This is the lower flange of a welding portal's box beam. Positions are from the beam's middle.

The beam rests on two columns, 250 mm square, centred at ±1,150 mm. Each column's cap has four M20 threads at ±50 mm along the beam and ±75 mm across, two 16 mm dowels at ±50 mm along, and a 60 mm cable hole in its centre. Two 15 mm webs stand on the flange, with their outer faces 250 mm apart. Under it, bars 70 mm wide carry the guide rails at ±85 mm across. Two end stops hang at ±345 mm along, each on two M8 screws at ±20 mm across.

During a weld, each front guide block pushes up with 10.5 kN over a length of 112 mm. The flange must not dish between the webs. The beam is bolted on at the site, 12 times a year.

What sizes this flange is the rail force, which acts 32.5 mm inside the web's middle. If it spreads to about 177 mm of length, 10,500 x 32.5 over 177 x 20²/6 gives 29 MPa in 20 mm plate. The rail bar welded beneath stiffens it further.

The plate is S235, 2,550 x 250 mm: as long as the columns' outer faces are apart and as wide as they are, so the webs stand above the column walls. Laser cutting makes the outline, the bolt holes and the cable ways in one setting. The M8 holes are too small for it in 20 mm plate, so they are drilled 6.8 mm and tapped.

Over each column there are four 22 mm holes for the M20 bolts, two 16 mm dowel holes and the 60 mm cable way. The dowel holes are left out of the cutting; they are drilled and reamed together with the column caps, after the portal is aligned. The end stops screw into M8 threads cut straight through the plate, since a nut inside the closed box could not be held. The edges are broken by 0.4 mm.

The part in build123d (millimetres):

```python
"""Beam bottom."""

from build123d import *

X, Y, Z = Vector(1, 0, 0), Vector(0, 1, 0), Vector(0, 0, 1)
SIDES = (-1, 1)


def row(count, pitch, middle=0):
    return [middle + (k - (count - 1) / 2) * pitch for k in range(count)]


def grid(xs, ys, zs=0):
    """Every point of the given coordinates; each is a number or a list."""
    xs, ys, zs = (v if isinstance(v, (list, tuple)) else [v] for v in (xs, ys, zs))
    return [Vector(x, y, z) for x in xs for y in ys for z in zs]


def shifted(points, x=0, y=0, z=0):
    return [p + Vector(x, y, z) for p in points]


CLEAR = {3: 3.4, 4: 4.5, 5: 5.5, 6: 6.6, 8: 9, 10: 11, 12: 13.5, 20: 22}  # ISO 273
EDGE_BREAK = 0.4  # on the cut edges that a hand meets
BUFFER_L = 30
PORTAL_W = 2550
COLUMN_W = 250
COLUMN_X = row(2, PORTAL_W - COLUMN_W)
CAP_BOLTS, CAP_DOWELS = grid(row(2, 100), row(2, 150)), grid(row(2, 100), 0)
CHORD_T = 20
CROSS_TRAVEL = 250
CROSS_OVERRUN = 25
CROSS_STOP = (40, 64, 56)
CROSS_STOP_X = [side * (CROSS_TRAVEL + CROSS_OVERRUN + BUFFER_L + CROSS_STOP[0]) for side in SIDES]
CROSS_STOP_HOLES = grid(0, row(2, 40))
ON_END = (Align.CENTER, Align.CENTER, Align.MIN)


def pose(point, way=Z, across=None):
    """The place at a point whose z runs along way, and whose x along across."""
    return Plane(origin=point, z_dir=way, x_dir=across or (Y if abs(way.X) > 0.9 else X)).location


def span(size):
    return size if isinstance(size, (tuple, list)) else (-size / 2, size / 2)


def rods(points, d, length, way=Z, mode=Mode.ADD):
    with Locations(*(pose(p, way) for p in points)):
        Cylinder(d / 2, length, align=ON_END, mode=mode)


def holes(points, d, depth, way=Z):
    """Plain holes from the points along way; at a thread's size, tapped through."""
    rods(points, d, depth, way, Mode.SUBTRACT)


def plate(x, y, t, r=0, plane=Plane.XY, mode=Mode.ADD):
    """A rectangle with corners of radius r, raised from a plane."""
    (x0, x1), (y0, y1) = span(x), span(y)
    with BuildSketch(plane) as outline:
        with Locations(((x0 + x1) / 2, (y0 + y1) / 2)):
            RectangleRounded(x1 - x0, y1 - y0, r) if r else Rectangle(x1 - x0, y1 - y0)
    extrude(outline.sketch, t, dir=plane.z_dir, mode=mode)


def break_edges(edges, size):
    """Chamfers those at which two faces meet square; size 0 leaves the blank as it is cut."""
    def square(edge):
        normals = [face.normal_at(edge @ 0.5) for face in edge.topo_parent.faces() if edge in face.edges()]
        return abs(normals[0].dot(normals[-1])) < 0.01

    if size:
        chamfer(edges.filter_by(square), size)


ORIGIN = [Vector()]


def over_columns(points):
    return [p for x in COLUMN_X for p in shifted(points, x)]


edge = EDGE_BREAK

with BuildPart() as bottom:
    plate(PORTAL_W, COLUMN_W, CHORD_T)
    break_edges(bottom.edges().filter_by(Plane.XY), edge)
    holes(over_columns(CAP_BOLTS), CLEAR[20], CHORD_T)
    holes(over_columns(CAP_DOWELS), 16, CHORD_T)
    holes(over_columns(ORIGIN), 60, CHORD_T)
    holes([p for x in CROSS_STOP_X for p in shifted(CROSS_STOP_HOLES, x)], 8, CHORD_T)

result = bottom.part
```
